This shaft drives the lifting chain of a film carriage. All positions count from the chain's plane. A 15-tooth sprocket with a 20 mm bore sits there, its hub reaching 24.4 mm towards the gearbox. The gearbox has a hollow shaft of 20 mm, from 111 to 202 mm, and also carries the shaft at that end. On the other side a flanged ball bearing of 20 mm bore holds it, its inner ring lying from 112 to 143 mm; nothing may project past 160 mm. Sprocket and gearbox have 6 mm keyways, and all three hubs have set screws. The chain pulls 880 N, at worst 1,600 N, at a radius of 30.5 mm. The sprocket is mounted first, and the shaft then goes in from the bearing's side. Two hundred a year are needed.

All three hubs have the same bore, so the shaft keeps one diameter of 20 mm over its 348 mm. It needs no shoulders, because the set screws hold it endways, and it slides in from one side. It is C45, faced, milled for two keys, ground through and zinc plated.

At 1,600 N the bending moment under the chain is 1,600 × 128 × 111 / 239 = 95 N·m. The sprocket's keyway leaves a section modulus of about 640 mm³, so the stress is 148 MPa, under half the yield of C45. The torque is 49 N·m.

The sprocket's keyway is 25 mm long and stays within the hub. The one for the gearbox is 50 mm, near the middle of the long hollow shaft. Chamfers of 1 mm ease the ends into the bores.

The part in CadQuery (millimetres):

```python
"""Lift shaft."""

import cadquery as cq

KEY_DEPTH = {4: (2.5, 1.8), 6: (3.5, 2.8)}  # DIN 6885: in the shaft, in the hub
SHAFT_D = 20
LIFT_SHAFT = (-146, 202)
LIFT_KEYS = [(10, 25), (150, 50)]  # middle along the shaft from the chain's plane, length


def round_bar(d, z0, z1):
    return cq.Workplane("XY", origin=(0, 0, z0)).circle(d / 2).extrude(z1 - z0)


def keyway(part, d, width, length, z):
    """Cuts a DIN 6885 keyway into the +x side of a shaft."""
    slot = (
        cq.Workplane("YZ", origin=(d / 2 - KEY_DEPTH[width][0], 0, z))
        .slot2D(length, width, 90)
        .extrude(width)
    )
    return part.cut(slot)


shaft = round_bar(SHAFT_D, *LIFT_SHAFT).faces("<Z or >Z").edges().chamfer(1)
for z, length in LIFT_KEYS:
    shaft = keyway(shaft, SHAFT_D, 6, length, z)

result = shaft
```
